In a robot's wrist, two ball bearings carry a rotating tube inside a long aluminium bore. Something must hold their outer rings against the far shoulder.

- Bore: 37 mm, opening into a wider hollow from 16 to 98 mm inside
- Datum: the bore's mouth, closed by a flat retaining plate with a 31 mm hole
- The nearer bearing (25 × 37 × 7 mm) begins 130 mm inside
- The tube that turns within is 28 mm in diameter, up to 2,920 rpm
- Gear thrust toward the mouth: up to 300 N
- The wrist may warm by 40 °C
- It must slide in by hand; greased surroundings
- 200 a year

This is a sleeve that only has to keep its length. I cut it from drawn tube, 36 mm outside and 32 mm inside, and face both ends to suit its own wrist.

A fixed 130 mm would not surely hold the bearings. The sleeve would end flush with the mouth, and each bearing may be up to 0.12 mm narrower than 7 mm, so the pair could have 0.24 mm of play. So I cut each sleeve to 130.5 mm, then face it to the depth measured from the mouth to the seated bearing, plus 0.02 to 0.05 mm for the plate to clamp. The program draws it for bearings of full width, 130.03 mm long.

Aluminium 6061-T6 suits the bore it lives in. A steel sleeve would grow less than the housing: 130 mm × 11 millionths × 40 °C is 0.06 mm. That uses up the 0.02 to 0.05 mm of clamping, and the bearings could shift by the 0.01 to 0.04 mm that remains.

The outside has 0.5 mm of room all round in the bore, so it slides in. The inside clears the rotating tube by 2 mm. The ends are chamfered by 0.5 mm, which leaves a ring of 107 mm². Strength is no issue. If the sleeve alone gave way to the plate, 0.05 mm of clamping would load its 214 mm² section with 69,000 MPa × 214 mm² × 0.05 / 130 = 5.7 kN. With the 300 N of thrust, that gives 56 MPa on the ring, and the alloy bears some 240 MPa before it yields.

The part in build123d (millimetres):

```python
"""Bearing spacer, along z: the bore's mouth lies at z = -212, and the nearer bearing begins at z = -82."""

import math
from collections import namedtuple
from build123d import *

FOREARM = 960
LEAD_IN = 0.5
CENTRE = (0, 0)
PITCH = {3: 0.5, 4: 0.7, 5: 0.8, 6: 1, 8: 1.25, 10: 1.5, 12: 1.75, 16: 2}
TAP_DRILL = {3: 2.5, 4: 3.3, 5: 4.2, 6: 5, 8: 6.8, 10: 8.5, 12: 10.2, 16: 14}


def polar(radius, angle, about=CENTRE):
    return about[0] + radius * math.cos(math.radians(angle)), about[1] + radius * math.sin(math.radians(angle))


TUBE_TO = 752
WRIST_FROM = TUBE_TO - FOREARM
BEND_SEAT = -68


def point(axis, spot, level):
    u, v = spot[:2]
    return Vector({"X": (level, u, v), "Y": (u, level, v), "Z": (u, v, level)}[axis[-1]])


def sign(side):
    return -1 if side[0] == "-" else 1


def facing(side, level=0, spot=CENTRE, turn=0):
    """The plane at that level which looks toward side, its x turned about the axis."""
    return Plane(point(side, spot, level), point(side, polar(1, turn), 0), point(side, CENTRE, sign(side)))


def outline(axis, level, corners):
    """A closed outline through corners (u, v) or (u, v, radius)."""
    spots, ends = [point(axis, c, level) for c in corners], []
    for k, (corner, p) in enumerate(zip(corners, spots)):
        if len(corner) == 2:
            ends.append((p, None, p))
            continue
        a, b = (spots[k - 1] - p).normalized(), (spots[(k + 1) % len(spots)] - p).normalized()
        half, r = math.radians(a.get_angle(b)) / 2, corner[2]
        ends.append((p + a * r / math.tan(half), p + (a + b).normalized() * (r / math.sin(half) - r), p + b * r / math.tan(half)))
    edges = []
    for (start, middle, end), following in zip(ends, ends[1:] + ends[:1]):
        edges += [Edge.make_three_point_arc(start, middle, end)] if middle else []
        edges.append(Edge.make_line(end, following[0]))
    return Wire(edges)


def oblong(u0, u1, v0, v1, radius=0):
    return [(u, v, radius) if radius else (u, v) for u, v in ((u0, v0), (u1, v0), (u1, v1), (u0, v1))]


def prism(axis, corners, start, end):
    return Solid.extrude(Face(outline(axis, start, corners)), point(axis, CENTRE, end - start))


def spun(axis, profile, spot=CENTRE):
    """A profile of (radius, level) or (radius, level, fillet), revolved about the axis through spot."""
    face = Face(outline("Y", 0, profile))
    return Solid.revolve(face, 360, Axis.Z).moved(facing(axis[-1], 0, spot, 17).location)


def rod(axis, diameter, start, end, spot=CENTRE):
    return Solid.make_cylinder(diameter / 2, abs(end - start), facing(axis[-1], min(start, end), spot))


def turned_about_z(solid, angle):
    return solid.rotate(Axis.Z, angle)


POCKET_R = 11


def corner_radius(cut):
    return cut.size[1] / 2 if cut.kind == "keyway" else (*cut.size, POCKET_R)[3]


def tap_reach(cut):
    """The level to which a blind thread's core hole is drilled."""
    return cut.bottom - sign(cut.side) * 2 * PITCH[cut.size]


def removed_by(cut, spot):
    place, depth = cut.place * facing(cut.side, cut.top, spot).location, abs(cut.top - cut.bottom)
    if isinstance(cut.size, tuple):
        (length, width, turn), radius = cut.size[:3], corner_radius(cut) - 0.01 * (cut.kind == "keyway")
        return [turned_about_z(prism("Z", oblong(-length / 2, length / 2, -width / 2, width / 2, radius), -depth, 0), turn * sign(cut.side) * (-1 if "Y" in cut.side else 1)).moved(place)]
    r = cut.size / 2
    if cut.kind == "seat":
        return [spun("Z", [(0, -depth), (r, -depth), (r, -LEAD_IN), (r + LEAD_IN, 0), (0, 0)]).moved(place)]
    if cut.island:
        return [spun("Z", oblong(cut.island / 2, r, -depth, 0)).moved(place)]
    if cut.kind == "tap":
        core, reach = TAP_DRILL[cut.size] / 2, abs(cut.top - tap_reach(cut))
        return [spun("Z", [(0, -reach), (core, -reach), (core, -depth), (r, -depth), (r, 0), (0, 0)]).moved(place)]
    return [rod(cut.side, cut.size, cut.top, cut.bottom, spot).moved(cut.place)]


def machine(cuts):
    """Takes the features out of the part that is being built."""
    for cut in cuts:
        add([solid for spot in cut.spots for solid in removed_by(cut, spot)], mode=Mode.SUBTRACT)


def steps(start, rows, inside=False, lead_in=LEAD_IN):
    """The line of a turned surface through rows of (diameter, end), with lead-ins at its ends and shoulders."""
    line, out = [], -1 if inside else 1
    relief = lambda n: not inside and 0 < n < len(rows) - 1 and rows[n][0] < min(rows[n - 1][0], rows[n + 1][0])
    for k, (d, end) in enumerate(rows):
        r, edge = d / 2, min(lead_in, abs(end - start) / 2 - 0.1)
        rises = [d and (not 0 <= n < len(rows) or (out * (d - rows[n][0]) > 1.5 and not relief(n))) for n in (k - 1, k + 1)]
        line += [(r - out * edge, start), (r, start + edge)] if rises[0] else [(r, start)]
        line += [(r, end - edge), (r - out * edge, end)] if rises[1] else [(r, end)]
        start = end
    return line


Turned = namedtuple("Turned", "start outside inside cuts lead_in", defaults=((), (), LEAD_IN))


def half_section(piece):
    outside = steps(piece.start, piece.outside, False, piece.lead_in)
    inside = steps(piece.start, piece.inside or [(0, piece.outside[-1][1])], True, piece.lead_in)
    return outside + inside[::-1]


BEND_BEARING_X = FOREARM + BEND_SEAT - 14
CLAMP = 0.03  # out of the mouth, for the plate to clamp: 0.02 to 0.05, faced to the depth measured in each wrist
SPACER = Turned(WRIST_FROM - 4 - CLAMP, [(36, BEND_BEARING_X - FOREARM)], [(32, BEND_BEARING_X - FOREARM)])
piece = SPACER

with BuildPart() as turned:
    with BuildSketch(Plane.XZ):
        Polygon(*half_section(piece), align=None)
    revolve(axis=Axis.Z)
    machine(piece.cuts)

result = turned.part
```
